Where one tube of a lifting column slides out of another, an open gap shows the slide discs inside. Something must cover it.
- The outer tube is 146 mm square with 12 mm corner chamfers. Its end has four M4 threads on a 125 mm square.
- The inner tube is 125 mm square with 13 mm chamfers. Each face has a raised band, 36 mm wide, so it measures 129 mm there. It travels 450 mm and may shift sideways by a few tenths of a millimetre under load.
- With the column down, a plate stops 29 mm above the outer tube's end. A free gap of 25 mm must remain for fingers, screw heads included.
- It must not scratch the anodised inner tube if they touch.
- Cardboard scraps and dust fall on it. 400 a year.

The finger gap leaves 29 − 25 = 4 mm of height, so the cover is a flat frame of 4 mm sheet. Acetal is softer than the anodised tube and slides on it without grease. Laser cutting needs no mould and gives the outline and the holes; the four countersinks are cut afterwards with a 90° countersink.

The opening follows the inner tube, bands included, at 0.6 mm a side, and at 0.85 mm along the corner chamfers. That is more than the tube shifts, so the frame normally adds no friction to the lift. It stops scraps but does not scrape off fine dust, which is the price of running clear.

The outside matches the outer tube. At the bands 7.9 mm of frame remains, and the corners are wide enough for the screws. Their countersinks set the M4 heads 0.25 mm under the surface, so nothing reduces the finger gap.

The model, in CadQuery:

```python
"""Middle wiper. Closes the gap over the slide plates."""

import cadquery as cq

CLEAR = {2.5: 2.9, 3: 3.4, 4: 4.5, 5: 5.5, 6: 6.6, 8: 9, 10: 11, 12: 13.5, 16: 18}
SUNK_HEAD, SUNK_BY = 2.24, 0.25  # ISO 10642 head in diameters, and how far it lies under the face
COLUMN_BAND = 36
WIPER, WIPER_PLAY = 4, 0.6

# Middle stage of the column
MIDDLE_WIDTH = 146
MIDDLE_CORNER = 12  # chamfer
MIDDLE_PORT = 125  # pitch of the screw ports
MIDDLE_SCREW = 4  # in its top

# Inner stage, which slides through the wiper
INNER_WIDTH = 129
INNER_CORNER = 17  # chamfer
INNER_STEP = 2  # the tracks lie so far under the middle band


def plate(x, y):
    return cq.Workplane("XY").box(x, y, WIPER, centered=(True, True, False))


def octagon(width, corner):
    return plate(width, width).edges("|Z").chamfer(corner)


width = INNER_WIDTH + 2 * WIPER_PLAY
band = COLUMN_BAND + 2 * WIPER_PLAY
column_outside = (
    octagon(width - 2 * INNER_STEP, INNER_CORNER - 2 * INNER_STEP)
    .union(plate(width, band))
    .union(plate(band, width))
)

frame = octagon(MIDDLE_WIDTH, MIDDLE_CORNER).cut(column_outside)

result = (
    frame.faces(">Z")
    .workplane(origin=(0, 0, WIPER))
    .rarray(MIDDLE_PORT, MIDDLE_PORT, 2, 2)
    .cskHole(CLEAR[MIDDLE_SCREW], SUNK_HEAD * MIDDLE_SCREW + 2 * SUNK_BY, 90)
)
```
